We need the moving contact for one pole of a 30 A switch, 6,000 a year: it bridges two spring jaws when closed and is moulded at its middle into a plastic shaft with a collar 26 mm across. The jaws are centred 41 mm either side of the shaft's axis and are 12 wide along the contact; their leaves stand 0.5 apart when relaxed, should each spread by about 1 mm, and open to a mouth some 5 mm wide. The contact swings 33° edge-first into them, thrown by a spring, inside a housing whose end walls are 61 mm from the axis.

The contact is a straight bar of constant section, so copper ETP is drawn to shape, sawn to length, drilled and silvered. That needs no press tool.

It is 96 mm long, which reaches 48 mm from the axis and covers the jaws out to their edge at 47. At 2.5 mm thick it spreads each leaf by 1 mm. The section is 10 mm deep, and both long edges are bevelled at 18° on each side, down to 1 mm. The thin edge enters the mouth first and parts the leaves gradually, so the spring doesn't meet the whole spreading force at once. The bar turns about its middle, so one long edge leads into one jaw and the other edge into the other: both need the bevel. Having them alike also lets the bar go into the mould either way up.

A 3 mm hole in the middle lets the plastic key through. It leaves 14 mm² of copper, so 30 A makes 2.1 A/mm² at the tightest point.

The part in OpenSCAD (millimetres):

```openscad
// Blade. A length of drawn bar, whose edges are bevelled on both sides to lead it into the jaws.

$fn = 96;
eps = 0.01;

PLATE = 2.5;
BLADE_R = 48;
BLADE_W = 10;
BLADE_KEY = 3;
BLADE_BEVEL = [2.3, 0.75];

// The points of a symmetric section, from those of its right half.
function both_sides(half) = concat(
    [for (i = [len(half) - 1 : -1 : 0]) [-half[i][0], half[i][1]]],
    half
);

BLADE_SECTION = both_sides([
    [BLADE_W / 2 - BLADE_BEVEL[0], 0],
    [BLADE_W / 2, BLADE_BEVEL[1]],
    [BLADE_W / 2, PLATE - BLADE_BEVEL[1]],
    [BLADE_W / 2 - BLADE_BEVEL[0], PLATE]
]);

module blade() {
    difference() {
        rotate([90, 0, 90])
            linear_extrude(height = 2 * BLADE_R, center = true)
                polygon(BLADE_SECTION);
        // the rotor's resin keys through it
        translate([0, 0, -eps])
            cylinder(h = PLATE + 2 * eps, d = BLADE_KEY);
    }
}

blade();
```
